- Carries the pivot and spring of a side latch that holds a pool cleaner's shell to its chassis.
- Datum: z = 0 on the latch's pivot axis, which runs along y; x = 0 at the pivot, outward positive.
- Shell: two bosses, 8.5 mm across, end at z = 10, at x = 5, y = ±42. Each takes a 4.2 × 13 mm tapping screw from below.
- Latch: 28 mm wide over its cheeks, swings 18 degrees about a 3 × 36 mm steel pin with a knurled end.
- A compression spring, 7.5 mm outside and 0.7 mm wire, stands at x = 12. Its top must bear at z = 6 and stay centred.
- Room: x from -3.5 to 25 in the middle at z = 6 and to 23 at z = 10, but only to 17 at y = ±49.
- Load: 75 N straight down on the pin, when the flooded robot is hauled up by its cable and both latches share.
- 40,000 a year, under water.

The pivot hangs under the shell, and moulding its eyes into the shell would call for slides deep inside. A separate bracket avoids that, and a broken latch can be changed with two screws.

It is a 4 mm plate across the two bosses, from z = 6 to 10, so its underside is also the spring's seat. A short peg 4.3 mm across keeps the spring centred. Two ears reach down past the pin, with 29 mm between them for the 28 mm latch. Their holes are 2.95 mm, which holds the pin tight.

Each end of the plate carries 37.5 N. The pin lies 5 mm inside the line of the screws, so the plate pries against the bosses' outer edges, 4.25 mm beyond that line, and each screw is pulled with 37.5 × 9.25 / 4.25 = 82 N. The screw reaches 9 mm into the boss, but its last 3.4 mm are the point. Over the 5.6 mm of full thread that is a shear of 1.1 MPa, which ABS bears easily. At the ears, 26 mm from the screws, the plate bends with 975 N mm. There it is 20.4 mm wide, which gives 18 MPa, under half of what ABS bears. Toward the screws it narrows to 14 mm, to suit the room. If one latch took the whole pull, the stress would double and little margin would remain.

The mould parts through the plate, with two slides for the pivot holes.

The model, in build123d:

```python
"""Latch bracket, drawn in its place on the cleaner: the pivot axis, the brief's datum, lies at x = 166, z = 100."""

from math import radians, tan
from build123d import *

DRAFT = 0.6  # degrees, on the ears and the peg
LEAN = tan(radians(DRAFT))
BIG_CLEAR = 4.8
PIVOT_X = 166
PIVOT_Z = 100
LATCH_PIN = (3, 36)
BRACKET_Z, BRACKET_T, BRACKET_SCREW = 106, 4, (171, 42)
SPRING_X = 178
SPRING_D = 7.5
SPRING_WIRE = 0.7


def polygon(points):
    return Face(Wire.make_polygon(points))


def turned(profile):
    """A profile of (r, z) corners revolved about Z."""
    return Solid.revolve(polygon([(r, 0, z) for r, z in profile]), 360, Axis.Z)


def lofted(*faces):
    return Solid.make_loft([face.outer_wire() for face in faces], ruled=True)


def rod(r, start, end):
    way = Vector(end) - Vector(start)
    return Solid.make_cylinder(r, way.length, Plane(start, z_dir=way))


def post(r, tip, root, x=0, y=0):
    """A round boss or core pin: radius r at its tip, drafted toward its root."""
    return turned([(0, tip), (r, tip), (r + LEAN * abs(root - tip), root), (0, root)]).moved(Location((x, y, 0)))


def oblong(x0, x1, y0, y1, z, corner=0):
    face = polygon([(x0, y0, z), (x1, y0, z), (x1, y1, z), (x0, y1, z)])
    return face.fillet_2d(corner, face.vertices()) if corner else face


def rib(x0, x1, y0, y1, tip, root, corner=0):
    """A rib, pad or pocket: the given size at its tip, drafted toward its root."""
    g = LEAN * abs(root - tip)
    return lofted(oblong(x0, x1, y0, y1, tip, corner), oblong(x0 - g, x1 + g, y0 - g, y1 + g, root, corner and corner + g))


x, y = BRACKET_SCREW
with BuildPart() as bracket:
    with BuildSketch(Plane.XY.offset(BRACKET_Z)):
        with Locations((x, 0)):
            SlotCenterToCenter(2 * y, 14, rotation=90)
            with Locations((2, 0)):
                RectangleRounded(20.4, 50, 2)
            with GridLocations(0, 2 * y, 1, 2):
                Circle(BIG_CLEAR / 2, mode=Mode.SUBTRACT)
    extrude(amount=BRACKET_T)
    for side in (-LATCH_PIN[1] / 2, LATCH_PIN[1] / 2 - 3.5):
        add(rib(PIVOT_X - 3, PIVOT_X + 4.5, side, side + 3.5, PIVOT_Z - 4, BRACKET_Z + 1))
    add(post(SPRING_D / 2 - SPRING_WIRE - 0.9, BRACKET_Z - 3, BRACKET_Z + 1, SPRING_X))
    add(rod(LATCH_PIN[0] / 2 - 0.025, (PIVOT_X, -20, PIVOT_Z), (PIVOT_X, 20, PIVOT_Z)), mode=Mode.SUBTRACT)

result = bracket.part
```
